The rear left corner of a delivery robot is where trolleys hit it. The cover there is vacuum-formed ABS, nominally 2.9 mm thick, but the sheet draws much thinner in this corner. It needs backing from inside, out of sight.

In plan the cover's outside is rounded to 98 mm about an upright axis. Its lower edge also curves in under the body, with a 40 mm outside radius centred about 252 mm above the floor. Knocks come between 222 and 260 mm. The cover's top face closes the space just above that; its edge is rounded to 12 mm outside. Inside, a steel platform at 250 to 253 mm reaches to 80 mm from the upright axis; the cover is slid over it with your part already in place. 100 a year.

The backing has to touch a surface that curves in two directions, otherwise the thin sheet still bends before it finds support. Printed PA12 can take exactly that shape. It is tough under knocks, and 100 a year would not pay for a mould. The part is bonded in with gap-filling methacrylate adhesive, spread over its whole outside. Where the sheet has drawn thinner than 2.9 mm, its inner surface lies further out than drawn, and the adhesive has to fill the difference: 1.4 mm behind a sheet of 1.5 mm, for example.

It is a curved shell 3 mm thick, which about doubles the nominal wall. Its outside is the cover's inner surface, as drawn with the nominal wall. The cover's rounded top edge thins the shell's top 5 mm, to about 1.4 mm at the side and 2.2 mm at the rear. It covers the height from 222 to 260 mm and sweeps 80 degrees round the corner, which is nearly all of it.

Above the curve its inner face is 92 mm from the upright axis, so the platform's edge passes with about 12 mm to spare.

Below, the shell follows the cover in under the body to 77 mm from the axis. It ends there in a blunt foot about 2 mm high. Running out to a feather edge instead would print badly and chip.

The model, in CadQuery:

```python
"""Left corner. z = 0 is the floor, -x points to the robot's front and -y to its left; the corner's upright axis stands at x = 264.7, y = -112."""

from math import atan2, cos, pi, radians, sin, sqrt, tan
import cadquery as cq

WALL = 2.9
SCRAP = 8  # a forming tool runs on past its trim line
BOW_R = 1100
WAIST_W, WAIST_TAIL, WAIST_R = 394, 347, 85
NECK_Z, CEILING_Z, BELLY_Z, BLEND_R = 175, 196, 209, 6
BODY_W, BODY_R, BODY_DRAFT = 420, 40, 1.2
TAIL_X = 369
TAIL_R = 98
CORNER_T, CORNER_ZS, CORNER_SWEEP, CORNER_FOOT_R = 3, (222, 260), 80, 77  # liners behind the tail's corners, with a blunt foot
STEP_Z, STEP_R = 271, 12
OVERRUN = 20  # the right half is drawn past the middle, then trimmed
DRAFT = tan(radians(BODY_DRAFT))


def corner_axis(tail, width, radius):
    """The centre of a bowed plan's round corner."""
    y = width / 2 - radius
    return tail - BOW_R + sqrt((BOW_R - radius) ** 2 - y**2), y


def bowed_plan(z, tail, width, radius, inset=0):
    """The right rear of a plan with straight sides, a bowed end and round corners."""
    x, y = corner_axis(tail, width, radius)
    half, bow, r = width / 2 - inset, BOW_R - inset, radius - inset
    bow_x = tail - BOW_R
    end = atan2(y, x - bow_x)
    middle = (end + pi / 2) / 2
    return (
        cq.Workplane("XY", origin=(0, 0, z))
        .moveTo(0, -OVERRUN)
        .lineTo(0, half)
        .lineTo(x, half)
        .threePointArc((x + r * cos(middle), y + r * sin(middle)), (x + r * cos(end), y + r * sin(end)))
        .threePointArc((tail - inset, 0), (bow_x + sqrt(bow**2 - OVERRUN**2), -OVERRUN))
        .close()
    )


def rim(low, high):
    """Selects the outer edges between two heights, without those of the cut faces."""
    return cq.selectors.BoxSelector((1, 1 - OVERRUN, low), (TAIL_X, BODY_W / 2, high))


def side_form(wall=0, drop=SCRAP):
    """The right half of the tail as a solid; it runs on by a drop below the waist."""
    inset, rise = wall / cos(radians(BODY_DRAFT)), BODY_W * DRAFT
    belly, step = BELLY_Z + inset, STEP_Z - inset
    drafted = (
        cq.Workplane("YZ")
        .polyline([(-BODY_W, belly - rise), (BODY_W, belly + rise), (BODY_W, step - rise), (-BODY_W, step + rise)])
        .close()
        .extrude(2 * TAIL_X, both=True)
    )
    form = (
        bowed_plan(CEILING_Z, TAIL_X, BODY_W, TAIL_R, wall)
        .extrude(100)
        .intersect(drafted)
        .edges(rim(BELLY_Z, BELLY_Z + 10))
        .fillet(BODY_R - wall)
        .edges(rim(STEP_Z - 10, STEP_Z))
        .fillet(STEP_R - wall)
    )
    bottom = NECK_Z - drop
    neck = bowed_plan(bottom, WAIST_TAIL, WAIST_W, WAIST_R, wall).extrude(BELLY_Z + BODY_R - bottom)
    return form.union(neck).edges(rim(BELLY_Z, BELLY_Z + 18)).fillet(BLEND_R + wall)


def make_right_corner():
    """Bonded behind the tail's corner, where the sheet draws thinnest and trolleys knock"""
    x, y = corner_axis(TAIL_X, BODY_W, TAIL_R)
    low, high = CORNER_ZS
    belly, inner = BELLY_Z + BODY_R + (y + TAIL_R / 2) * DRAFT, BODY_R - WALL - CORNER_T
    centre = TAIL_R - BODY_R
    foot = belly - sqrt(inner**2 - (CORNER_FOOT_R - centre) ** 2)
    return (
        cq.Workplane("YZ", origin=(x, y, 0))
        .moveTo(CORNER_FOOT_R, low)
        .lineTo(TAIL_R, low)
        .lineTo(TAIL_R, high)
        .lineTo(centre + inner, high)
        .lineTo(centre + inner, belly)
        .tangentArcPoint((CORNER_FOOT_R, foot), relative=False)
        .close()
        .revolve(CORNER_SWEEP, (0, 0, 0), (0, -1, 0))
        .intersect(side_form(WALL))
    )


result = make_right_corner().mirror("XZ")
```
